The whole pull of a cork passes through this pivot, which joins a corkscrew's worm to its handle.

- Two handle plates, each 1.5 mm thick, have their outer faces 5.0 mm apart. Each has a 2.6 mm hole.
- The worm's tang turns between them. It is 1.95 mm thick, also with a 2.6 mm hole, and swings through 139°.
- The pull is 450 N, square to the pivot's axis.
- It has to keep the plates together and must not clamp the tang.
- Folded levers pass 2.2 mm above each plate, so nothing may stand higher than that.
- It is in plain sight and gets wet.
- 100,000 a year, fitted after the plates are together.

A headed pin that is closed on assembly is the cheapest pivot nobody can undo, so this is a rivet in stainless 304, cold-headed from wire, with the second head spun on the handle. 304 is soft enough to form and doesn't rust.

The shank is 2.5 mm, with 0.1 mm of play in the holes. In double shear 450 N makes only 46 MPa. Bending counts for more: 225 N at each plate, acting 1.26 mm from its share of the tang's load, gives 284 N·mm and 185 MPa. That is just under the 205 MPa at which soft 304 begins to yield, so a thinner shank would bend.

The shank is 5.1 mm long between the heads, 0.1 mm more than the stack. At 5.0 mm, closing it would bring the heads down on the plates, and that can clamp the tang: the plates are 2.0 mm apart, only 0.05 mm more than the tang's thickness, and nothing at the pivot stops the spinning from pressing them in and holding them there. So the second head is spun over a slotted 0.1 mm shim that is then pulled out. Even if the plates are pressed right onto the tang meanwhile, they spring back with 0.05 mm to spare under the heads. The heads let the plates part by 0.1 mm at most, which would raise the bending to 193 MPa, still under yield. Both heads are low domes, 3.7 mm across to cover the holes and 0.7 mm high. With the play, neither stands more than 0.8 mm above its plate, well under the levers.

CAD program (FreeCAD, mm):

```python
"""Worm rivet."""

import math

import FreeCAD as App
import Part
from FreeCAD import Vector

LINER_T = 1.5
CORE_T = 2
STACK = CORE_T / 2 + LINER_T
WORM_RIVET_D = 2.5
DOME_D = 3.7
DOME_H = 0.7
SHIM_T = 0.1  # under the second head while it is spun, then pulled out to free the tang

d = WORM_RIVET_D
head_d = DOME_D
head_h = DOME_H
seat = STACK + SHIM_T / 2  # underside of each head

# The domes are spherical caps.
top = seat + head_h
dome_r = ((head_d / 2) ** 2 + head_h**2) / (2 * head_h)
rim_latitude = math.degrees(math.acos(head_d / 2 / dome_r))

dome = Part.makeSphere(
    dome_r, Vector(0, 0, top - dome_r), Vector(0, 0, 1), rim_latitude, 90, 360
)
shank = Part.makeCylinder(d / 2, 2 * seat, Vector(0, 0, -seat))

result = shank.multiFuse([dome, dome.mirror(Vector(0, 0, 0), Vector(0, 0, 1))])
Part.show(result)
```
